- If an arc bursts the safety disc of a gas-filled switch tank, this part leads the hot gas down into the cable trench.
- Datum: top of the kiosk floor, on the disc's axis.
- Tank: stainless, its flat underside 450 above the floor.
- Disc: 100 mm bore, in a ring 124 across that hangs 14 mm below the tank.
- Floor: five slots, which together fill a rectangle of 130 x 126 centred under the disc.
- The tank is carried by its cabinet. The duct goes in with the tank and must not take its weight.
- Load: one burst at 0.8 bar, hot gas.
- People may stand in front of the cabinet, so the sides must be closed.
- 120 a year.

The duct must surround both the disc's ring and the slots in the floor. A square tube of 152.4 mm with 3 mm walls is 146 mm clear inside, so it takes the 124 mm ring and the 130 x 126 field of slots without any transition piece. It is simply sawn to length.

Stainless 304 welds directly to the stainless tank and needs no paint that a burst would burn.

If the full 0.8 bar acts on a flat wall, the bending stress is 0.08 x 146² / (2 x 3²) = 95 MPa, under half of yield.

The length is 447, so the lower end stops 3 mm above the floor. The tank then rests on its own cabinet and never on the duct, even if the floor is slightly high. Left bare, the gap would open 4 x 146 x 3 = 1750 mm² beside the slots' 5 x 130 x 14 = 9100 mm², so about a sixth of the outlet would blow hot gas sideways along the floor, and the cabinet's front covers end 10 mm above it.

The floor's designer is therefore asked for four lengths of 25 x 25 x 3 stainless angle, each 177 long, with two slots across its foot, and for eight M6 holes in the floor to match. Once the tank is in and while the front covers are off, each angle is pushed with its back against a wall of the duct and screwed down. It runs 25 past one corner, and the next angle butts against it there. The angles cover the gap and 22 mm of the walls, which stay free to slide, so they carry no weight. A burst pushes each outward with at most 0.08 x 25 x 177 = 354 N, which is little for two M6 screws. Only the tube's rounded corners leave openings, 8 mm² each; they point upward, not at the covers, and together are 0.3% of the outlet. The angles belong to the floor, so the model holds only the duct. The floor has neither them nor their holes yet: until they are screwed down, the sides are not closed, and the switch must not go live.

The model, in build123d:

```python
"""Vent duct."""

from build123d import *

TUBE_WALL = 2
TAPPED_WALL = 3
GAS_Z = (450, 720, 1375)
VENT_DUCT = 152.4
X, Y, Z = Vector(1, 0, 0), Vector(0, 1, 0), Vector(0, 0, 1)
CUT = Mode.SUBTRACT


def box_section(w, h, wall=TUBE_WALL):
    with BuildSketch() as sketch:
        RectangleRounded(w, h, 2 * wall)
        RectangleRounded(w - 2 * wall, h - 2 * wall, wall, mode=CUT)
    return sketch.sketch


def pad(axis, span, section, mode=Mode.ADD):
    """Extrudes a sketch along an axis, from one end of the span to the other."""
    plane, way = {"X": (Plane.YZ.offset(span[0]), X), "Y": (Plane.XZ.offset(-span[0]), Y), "Z": (Plane.XY.offset(span[0]), Z)}[axis]
    extrude(plane.location * section, amount=span[1] - span[0], dir=way, mode=mode)


with BuildPart() as part:
    pad("Z", (3, GAS_Z[0]), box_section(VENT_DUCT, VENT_DUCT, TAPPED_WALL))  # free of the floor, which needs four angles to close the gap

result = part.part
```
